Two parallel steel arms form the upper link between a truck's two frames. One cross-piece has to join them into a single stiff link.

- Arms: 20 mm thick, 42 mm deep, 204 mm between pivots, with 74 mm between their inner faces.
- The cross-piece sits 70 mm from the rear pivot, on the arms' centre line.
- At each pivot two 12 mm lugs stand between the arms, one close beside each arm, and reach 20 mm from the pivot toward the cross-piece.
- Sideways force at the front pivot: 1.2 kN, when the laden truck turns.
- The link swings about 34° at every lift.
- The finished link is painted and works in dust.
- 300 a year.

The arms come apart or twist only under side load, so the cross-piece needs bending and torsional stiffness, not much strength. A round tube gives both and needs no alignment as it is welded.

I saw it from 30 x 5 mm S355 tube, 74 mm long. If it took the whole side force alone, 1,200 N x 134 mm on a section modulus of 2,127 mm³ would be 76 MPa.

On arms 42 mm deep, a 30 mm tube leaves 6 mm above and below for a fillet weld all round. It stays 35 mm clear of the lugs at the rear pivot. Both ends are sealed by the arms, so a 4 mm hole in one wall lets the hot air out during welding.

The model, in CadQuery:

```python
"""Link tube. Its origin is its middle, 70 mm from the rear pivot; z runs from arm to arm."""

import cadquery as cq

EYE_T = 20
LONG_GRIP = 114
LINK_Y = LONG_GRIP / 2 - EYE_T / 2
LINK_TUBE_D = 30
LINK_TUBE_WALL = 5


def make_link_tube():
    half = LINK_Y - EYE_T / 2
    tube = (
        cq.Workplane("XY", origin=(0, 0, -half))
        .circle(LINK_TUBE_D / 2)
        .circle(LINK_TUBE_D / 2 - LINK_TUBE_WALL)
        .extrude(2 * half)
    )
    vent = cq.Workplane("YZ").circle(4 / 2).extrude(LINK_TUBE_D)  # vent for welding
    return tube.cut(vent)


result = make_link_tube()
```
